A display hand stands on a post above a shelf. This part is the foot that keeps it upright.

- The post, 12 mm across, rises from the centre.
- It sits in a metal socket fitted from below: a flange 44 mm across and 2.5 mm thick, with a boss 18 mm across rising 10 mm above it.
- Four countersunk screws, 3 × 14 mm, come up through the flange on a 35 mm circle.
- Nothing may stand out below, or the foot will rock.
- It carries 0.55 kg, centred within 10 mm of the post.
- A sideways push of 1 N, 304 mm above the shelf, must not tip it. It is not fixed down.
- It may cover 180 mm of shelf. With its load it should stay under 0.9 kg.
- Dry indoor use; 20 a year.

The foot has to be wide and light. Birch plywood, routed and varnished, gives a disc 160 mm across and 18 mm thick that weighs about 0.25 kg. With its load, tipping takes 0.8 × 9.81 × 71 / 304 = 1.8 N. A 100 mm disc would tip at about 0.8 N.

All the bores are stepped and cut from below. The first is 44.4 mm wide and 3 mm deep, so the 2.5 mm flange ends 0.5 mm above the shelf. The next is 18.2 mm wide and 13.2 mm deep for the boss, and a 12.2 mm hole lets the post through.

Four 2 mm pilot holes run 12 mm up from the flange's seat. They stop 3 mm under the top face, so no screw shows. Both rims are rounded to 2 mm.

The model, in CadQuery:

```python
"""Base."""

import cadquery as cq

POST_D = 12
BASE_D = 160
BASE_T = 18
BASE_EDGE_R = 2
FOOTING_D = 44
FOOTING_SUNK = 3
FOOTING_BOSS = 18
FOOTING_TOP = 13
FOOTING_PCD = 35
WOOD_PLAY = 0.2
WOOD_PILOT = 2
WOOD_PILOT_L = 12

BASE_BORES = [(FOOTING_D + 2 * WOOD_PLAY, FOOTING_SUNK), (FOOTING_BOSS + WOOD_PLAY, FOOTING_TOP + WOOD_PLAY), (POST_D + WOOD_PLAY, BASE_T)]

base = cq.Workplane("XY").circle(BASE_D / 2).extrude(BASE_T)
base = base.edges("%CIRCLE").fillet(BASE_EDGE_R)
for d, depth in BASE_BORES:
    base = base.cut(cq.Workplane("XY").circle(d / 2).extrude(depth))

pilots = (
    cq.Workplane("XY", origin=(0, 0, FOOTING_SUNK))
    .polarArray(FOOTING_PCD / 2, 0, 360, 4)
    .circle(WOOD_PILOT / 2)
    .extrude(WOOD_PILOT_L)
)
base = base.cut(pilots)

result = base
```
